A service robot's round base is cooled by one fan, whose air must all leave through slots in the rear cover. Design the piece that holds the fan and leads the air out. 100 a year.

Heights are from the top of the electronics deck, distances from the base's upright axis.

- Fan: 60 x 60 x 15 mm, four M4 screws on a 50 mm square, blowing aft. Its axis is 32 high and its outlet face 175 behind the axis.
- Outlet: nine upright slots with round ends, 6 x 30, at 12 pitch, centred 27 high. The cover's inside is at about 236 radius.
- The cover slides off aft while this piece stays.
- Deck: two M4 nuts at 172 aft, 42 to each side.
- A sensor on the cover leaves 49 of height beyond 225 radius.
- Flow 4.5 L/s, air up to 40 °C.

The air goes from a nearly round fan to a wide, low row of slots, so the passage changes shape all the way. Printing PA12 from powder makes that in one piece without a tool, and the piece is hidden, so it stays unpainted.

The passage starts 57 mm square with 27 mm corners, which leaves 3.7 mm of plastic beside the holes for the fan's M4 inserts. The flange is 7 mm thick and takes 6 mm inserts. The mouth is 108 x 34 mm, so it surrounds the 102 x 30 mm field of slots. The slots have about 1,550 mm² in all, which gives 2.9 m/s at 4.5 L/s.

Walls are 2.2 mm, measured square to the duct's axis; where the sides flare most, that leaves 1.8 mm of plastic, still ample for printed PA12. The mouth follows the cover's curve 0.5 mm inside it, so little air turns back and the cover still slides off. Two 4 mm feet, joined to the flange, take the deck screws and stay 1 mm clear of the fan's sides.

The model, in CadQuery:

```python
"""Fan duct. Carries the fan, and leads all its air to the slots in the back of the drum, the base's round cover.
Here z is the height over the floor, with the top of the electronics deck at 133, and y runs aft from the base's axis."""

import math
import cadquery as cq

FORMED = 3  # wall of the vacuum-formed covers
BASE_R, BASE_TOP_R = 241, 238  # the drum has 1 deg of draft
SKIRT_Z, RIM_Z = 46, 214  # lower edge, outer edge of the sloping rim
OUTLET_Z = 160
WALL = 2.2
WHEEL_D = 125
AXLE_Z = WHEEL_D / 2
DRIVE_H = 45
FLOOR_Z = AXLE_Z - DRIVE_H / 2  # top of the floor plate
POST_L = 90
SHELF_T = 3
SHELF_Z = FLOOR_Z + POST_L + SHELF_T
FAN_Y = 175
FAN_Z = 165
FAN_W = 60
FAN_PITCH = 50
DUCT_FLANGE, DUCT_MOUTH, DUCT_FOOT, DUCT_FEET = (64, 7), (108, 34, 222), 4, [(-42, 172), (42, 172)]  # width, thickness; width, height, from y
CLEAR = {2: 2.4, 2.5: 2.9, 3: 3.4, 4: 4.5, 5: 5.5}
INSERT_D = 5


def drum(wall):
    """The drafted side of the drum, up to the rim, less a wall."""
    inset = wall / math.cos(math.atan2(BASE_R - BASE_TOP_R, RIM_Z - SKIRT_Z))
    return (
        cq.Workplane("XZ")
        .polyline([(0, SKIRT_Z), (BASE_R - inset, SKIRT_Z), (BASE_TOP_R - inset, RIM_Z), (0, RIM_Z)])
        .close()
        .revolve(360, (0, 0), (0, 1))
    )


(flange, thick), (wide, high, mouth) = DUCT_FLANGE, DUCT_MOUTH


def passage(grow):
    def section(y, z, width, height, radius):
        outline = cq.Sketch().rect(width + 2 * grow, height + 2 * grow).vertices().fillet(radius + grow)
        return outline.moved(cq.Location((0, z, -y)))

    inlet = section(FAN_Y + thick, FAN_Z, FAN_W - 3, FAN_W - 3, FAN_W / 2 - 3)
    outlet = section(mouth, OUTLET_Z, wide, high, 4)
    way = cq.Workplane("XZ").placeSketch(inlet, outlet).loft()
    way = way.union(cq.Workplane("XZ").placeSketch(inlet).extrude(thick))
    return way.union(cq.Workplane("XZ").placeSketch(outlet).extrude(mouth - BASE_R))


fan_flange = (
    cq.Workplane("XZ", origin=(0, FAN_Y, FAN_Z))
    .rect(flange, flange)
    .rarray(FAN_PITCH, FAN_PITCH, 2, 2)
    .circle(INSERT_D / 2)
    .extrude(-thick)
)

feet = (
    cq.Workplane("XY", origin=(0, 0, SHELF_Z))
    .pushPoints([(x - math.copysign(2, x), y + 1) for x, y in DUCT_FEET])
    .rect(18, 18)
    .extrude(DUCT_FOOT)
    .edges("|Z")
    .fillet(2)
)
feet = feet.cut(
    cq.Workplane("XY", origin=(0, 0, SHELF_Z))
    .pushPoints(DUCT_FEET)
    .circle(CLEAR[4] / 2)
    .extrude(DUCT_FOOT)
)

result = (
    passage(WALL)
    .intersect(drum(FORMED + 0.5))
    .union(fan_flange)
    .union(feet)
    .cut(passage(0))
)
```
